The output shaft of a planetary joint actuator takes torque from three planet pins and gives it to a robot link. Distances run back from the output face, in mm.

- Bearings, bore 35: one from 1.5 to 8.5, one from 15 to 20. The shaft must push the second one's inner ring forward.
- End plate: seats at 2.5 with a 19.96 spigot, 1.5 long; three M2.5 on a 27 circle at 30°.
- Link, through that plate: six M4 from 0° and three 3 mm dowels from 90°, same circle.
- Planets: 23.2 across, 15 from the axis at 0°, 120° and 240°, in a space from 22.5 to 30. Pins are 4 × 11.8.
- A plate at 30 holds the pins' far ends; three M2.5 on a 31 circle at 60°.
- Sun shaft's bearing: 13 across, from 18.5 to 22.5.
- Peak torque 23.09 N m, 513 N a pin; 900 N across the output.
- Grease must not escape forward.
- 1,000 a year.

Threads, pin seats and journal all carry load in a light part, which suits 7075-T6. It is turned, then milled and anodised.

The journal is 35.005 mm for a light press and hollowed to 32 mm. The 1.5 mm wall sees only 23,090 / (2π × 16.75² × 1.5) = 9 MPa at peak torque. A 38 mm flange at 20 mm pushes the rear bearing's inner ring.

The front web is 6 mm thick, one and a half diameters of thread for the M4 screws. In front of the sun bearing the floor stays closed, 0.9 mm thick, and keeps the grease in.

Three pockets of 24.2 mm clear the planets by 0.5 mm. What they leave are three posts, which take the far plate's screws. The pin seats are 3.98 mm, 2.5 mm deep, and reamed through that plate in one pass, so both ends line up.

Six wells beside the pins, 6 mm across and 4 mm deep, hold spare grease.

The part in CadQuery (millimetres):

```python
"""Carrier. The output shaft: hollow journal, closed floor, and three posts between the planets."""

import math
import cadquery as cq

edge = 0.2
lead_in = 0.3
pin_press = 0.02
k5, n7 = 0.005, 0.01  # interference of bearing journals and of the sun bearing's seat
m2, m25, m3, m4 = 2, 2.5, 3, 4
pitch = {m2: 0.4, m25: 0.45, m3: 0.5, m4: 0.7}
front_bearing = (35, 47, 7)  # 6807-2RS C3, static rating 4.1 kN
inner_bearing = (35, 44, 5)  # 6707-2RS C3, static rating 1.6 kN
bearing_gap = 6.5  # the housing's shoulder between their outer rings
preload_shim = (35.1, 38.5, 0.3)  # picked by measure from 0.1 to 0.9, to press the pair 0.02 together: about 230 N
sun_bearing = (5, 13, 4)  # 695-ZZ, static rating 430 N
output_journal = front_bearing[0] + k5
sun_bearing_seat = sun_bearing[1] - n7
module = 0.5
sun_teeth = 15
planet_teeth = 45
planet_angles, post_angles = [0, 120, 240], [60, 180, 300]
pin_d = 4
pin_seat = 2.5
pin_bore = pin_d - pin_press
planet_orbit = module * (sun_teeth + planet_teeth) / 2
output_circle = 27
dowel_d = 3
output_angles = [60 * k for k in range(6)]
clamp_angles, dowel_angles = [30, 150, 270], [90, 210, 330]
clamp_thick = 2.5
clamp_rim = 1.2
carrier_d, carrier_bore, carrier_hollow = 38, 20, 32
carrier_web, carrier_floor, carrier_flange = 6, 5.2, 2.5
grease_well_d, grease_well_depth, grease_well_circle, grease_well_turn = 6, 4, 24, 33  # either side of each planet pin
post_height, post_bore, post_circle, planet_room = 7.5, 22, 31, 24.2
post_thread, post_drill = 6.2, 7.2
sun_relief_d, relief = 10.5, 0.3
z_front_bearing = clamp_rim + preload_shim[2]
z_shoulder = z_front_bearing + front_bearing[2]
z_inner_bearing = z_shoulder + bearing_gap
z_flange = z_inner_bearing + inner_bearing[2]
z_floor = z_flange + carrier_flange
z_posts = z_floor + post_height
z_sun = z_floor - sun_bearing[2]


def polar(r, angle):
    return r * math.cos(math.radians(angle)), r * math.sin(math.radians(angle))


def circle_of(d, angles):
    return [polar(d / 2, a) for a in angles]


def level(z):
    """A horizontal workplane at height z."""
    return cq.Workplane("XY", origin=(0, 0, z))


# corners of the turned piece: (diameter, z)
carrier_outside = [
    (output_journal - 2 * lead_in, clamp_thick), (output_journal, clamp_thick + lead_in),
    (output_journal, z_flange), (carrier_d, z_flange),
    (carrier_d, z_posts - edge), (carrier_d - 2 * edge, z_posts)]
carrier_gear_side = [
    (post_bore, z_posts), (post_bore, z_floor),
    (sun_bearing_seat + 2 * lead_in, z_floor), (sun_bearing_seat, z_floor - lead_in), (sun_bearing_seat, z_sun),
    (sun_relief_d, z_sun), (sun_relief_d, z_sun - relief)]
carrier_front_side = [
    (carrier_hollow, z_floor - carrier_floor), (carrier_hollow, clamp_thick + carrier_web),
    (carrier_bore, clamp_thick + carrier_web),
    (carrier_bore, clamp_thick + lead_in), (carrier_bore + 2 * lead_in, clamp_thick)]
pin_holes = circle_of(2 * planet_orbit, planet_angles)
grease_wells = circle_of(grease_well_circle, [a + side * grease_well_turn for a in planet_angles for side in (-1, 1)])

section = [*carrier_outside, *carrier_gear_side, (0, z_sun - relief), (0, z_floor - carrier_floor), *carrier_front_side]
carrier = (
    cq.Workplane("XZ")
    .polyline([(d / 2, z) for d, z in section])
    .close()
    .revolve(360, (0, 0, 0), (0, 1, 0))
)

# planet rooms, pin seats and grease wells
carrier = (
    carrier.copyWorkplane(level(z_floor))
    .pushPoints(pin_holes)
    .circle(planet_room / 2)
    .cutBlind(post_height)
    .copyWorkplane(level(z_floor))
    .pushPoints(pin_holes)
    .cboreHole(pin_d - 0.2, pin_bore, pin_seat, pin_seat + 0.5)
    .copyWorkplane(level(z_floor))
    .pushPoints(pin_holes)
    .cskHole(pin_bore, pin_d + 2 * edge, 90, pin_seat)
    .copyWorkplane(level(z_floor))
    .pushPoints(grease_wells)
    .circle(grease_well_d / 2)
    .cutBlind(-grease_well_depth)
)

# threads in the posts
carrier = (
    carrier.copyWorkplane(level(z_posts))
    .pushPoints(circle_of(post_circle, post_angles))
    .cboreHole(m25 - pitch[m25], m25, post_thread, post_drill)
)

# holes in the front web
for d, angles in ((m4, output_angles), (m25, clamp_angles), (dowel_d, dowel_angles)):
    carrier = (
        carrier.copyWorkplane(level(clamp_thick))
        .pushPoints(circle_of(output_circle, angles))
        .circle(d / 2)
        .cutBlind(carrier_web)
    )

result = carrier
```
